- Job: grip a plain 18 h6 shaft and pass its torque to a thin metal bellows, in a servo-drive coupling.
- Datum: outer end face, on the shaft axis; depths run inward.
- Shaft: reaches 13 mm deep and must go in sideways with the cap off.
- Cap: covers depths 0 to 13 mm. Its flat face is 2.25 mm from the axis. Its two M6 threads lie 19 mm either side of the axis, 6.5 mm deep.
- Screws: ISO 4762 M6 x 20, 12 kN each; tips at most 12.5 mm past the axis on the cap side.
- Bellows: 316L, three plies of 0.15 mm, 38 mm bore. Its end sleeve covers depths 19.5 to 22.5 mm and is fixed without play.
- Torque 30 Nm, reversing, at 3,000 rpm, inside a 65 mm circle.
- Up to 120 °C, coolant mist.
- 1,500 a year.

The thin bellows is best laser welded, so the hub is 304 stainless, which joins well to 316L and stands the mist. It is turned from bar in one piece with its cap, then sawn free, so both half bores share one cylinder.

The fixed half carries an 18 H7 half bore. The ring behind it closes only at 14 mm, 1 mm past the shaft's end, and is opened to 19.5 mm so that a longer shaft or a welding mandrel passes freely.

The screw seats lie 8 mm from the axis. A 20 mm screw then reaches 12 mm past the axis and 9.75 mm into the cap. The 10.5 mm counterbores fit closely round the heads, because the walls beside them carry the preload in a clamp only 13 mm long.

At the inner end, a 38 mm spigot has a short lead-in and a groove 0.3 mm deep. The sleeve's edge is rolled into the groove so that its plies lie tight for the weld, and 2 mm of bare groove gives the weld room.

The model, in OpenSCAD:

```openscad
// Hub 18.

$fn = 192;

LOWER_BORE = 18;  // ISO 286 H7, for a plain h6 shaft
CLAMP_D = 51;
CLAMP_L = 13;
RIM_CHAMFER = 1;
BORE_CHAMFER = 0.3;
SPLIT_W = 4.5;  // stays open when the shaft is clamped
CAP_GAP = 1;  // the saw cut that frees the cap from the neck
NECK_D = 45;  // at this size the cut under the cap balances screws and seats to 4 g mm a hub
NECK_L = 3;
COLLAR_T = 1.5;
COLLAR_CHAMFER = 0.3;
RELIEF = 1.5;  // the closed ring is this much wider than the shaft
DOT_DEPTH = 0.5;  // witness dots: the cap goes back the way it was sawn off
DOT_Y = 4;
LEAD_L = 0.5;  // lead-in
LEAD_STEP = 0.2;
BAND_L = 0.8;  // at the full diameter, under the end root
RAMP_L = 0.7;
GROOVE_DEPTH = 0.3;
LAND_L = 2;  // bare groove beside the cuff: room for the weld, and for a cuff that rolls out longer
BELLOWS_ID = 38;
CUFF_L = 3;  // keeps the weld out of the bending wall
CLEARANCE_D = 6.4;  // ISO 273 fine
FILLET_D = 6.9;  // countersink that clears the fillet under the head, ISO 4762 da 6.8
COUNTERBORE_D = 10.5;  // close round the head: the walls beside it carry the preload
SCREW_X = 19;
HEAD_SEAT_Y = 8;  // from the axis
SPIGOT_D = BELLOWS_ID;
BAND_END = LEAD_L + BAND_L;  // from the spigot's face
NECK_END = CLAMP_L + NECK_L;
COLLAR_END = NECK_END + COLLAR_T;
SEAM_Z = COLLAR_END + LAND_L;  // end face to the cuff's edge
HUB_L = SEAM_Z + CUFF_L;
SPLIT_DEPTH = CLAMP_L + CAP_GAP;
DOT_X = sqrt(pow(CLAMP_D / 2, 2) - pow(DOT_Y, 2)) - DOT_DEPTH;
eps = 0.01;

module turned_blank() {
    rim = CLAMP_D / 2;
    band = SPIGOT_D / 2;
    groove = band - GROOVE_DEPTH;
    rotate_extrude()
        polygon([
            // Spigot, with the groove that the cuff is rolled into
            [0, -HUB_L],
            [band - LEAD_STEP, -HUB_L],
            [band, -HUB_L + LEAD_L],
            [band, -HUB_L + BAND_END],
            [groove, -HUB_L + BAND_END + RAMP_L],
            [groove, -COLLAR_END],
            // Collar, neck and clamp
            [rim - COLLAR_CHAMFER, -COLLAR_END],
            [rim, -COLLAR_END + COLLAR_CHAMFER],
            [rim, -NECK_END],
            [NECK_D / 2, -NECK_END],
            [NECK_D / 2, -CLAMP_L],
            [rim - RIM_CHAMFER, -CLAMP_L],
            [rim, -CLAMP_L + RIM_CHAMFER],
            [rim, -RIM_CHAMFER],
            [rim - RIM_CHAMFER, 0],
            [0, 0]
        ]);
}

// Shaft bore, relieved behind the clamp
module shaft_bore(bore) {
    relieved = (bore + RELIEF) / 2;
    rotate_extrude()
        polygon([
            [0, -HUB_L - eps],
            [relieved, -HUB_L - eps],
            [relieved, -SPLIT_DEPTH],
            [bore / 2, -SPLIT_DEPTH + RELIEF / 2],
            [bore / 2, -BORE_CHAMFER],
            [bore / 2 + BORE_CHAMFER + eps, eps],
            [0, eps]
        ]);
}

// Head seat at z = 0, with the head above it
module screw_seat() {
    rotate_extrude()
        polygon([
            [0, -HEAD_SEAT_Y],
            [CLEARANCE_D / 2, -HEAD_SEAT_Y],
            [CLEARANCE_D / 2, -(FILLET_D - CLEARANCE_D) / 2],
            [FILLET_D / 2, 0],
            [COUNTERBORE_D / 2, 0],
            [COUNTERBORE_D / 2, CLAMP_D / 2],
            [0, CLAMP_D / 2]
        ]);
}

module hub(bore) {
    difference() {
        turned_blank();
        shaft_bore(bore);

        // Screw seats in the fixed half
        for (x = [-SCREW_X, SCREW_X])
            translate([x, -HEAD_SEAT_Y, -CLAMP_L / 2])
                rotate([90, 0, 0])
                    screw_seat();

        // Witness dot
        translate([DOT_X, -DOT_Y, -CLAMP_L / 2])
            rotate([0, 90, 0])
                cylinder(h = 2 * DOT_DEPTH, r1 = 0, r2 = 2 * DOT_DEPTH);

        // The split, the cap and the cross cut under it
        translate([-CLAMP_D / 2 - eps, -SPLIT_W / 2, -SPLIT_DEPTH])
            cube([CLAMP_D + 2 * eps, CLAMP_D, SPLIT_DEPTH + eps]);
    }
}

hub(LOWER_BORE);
```
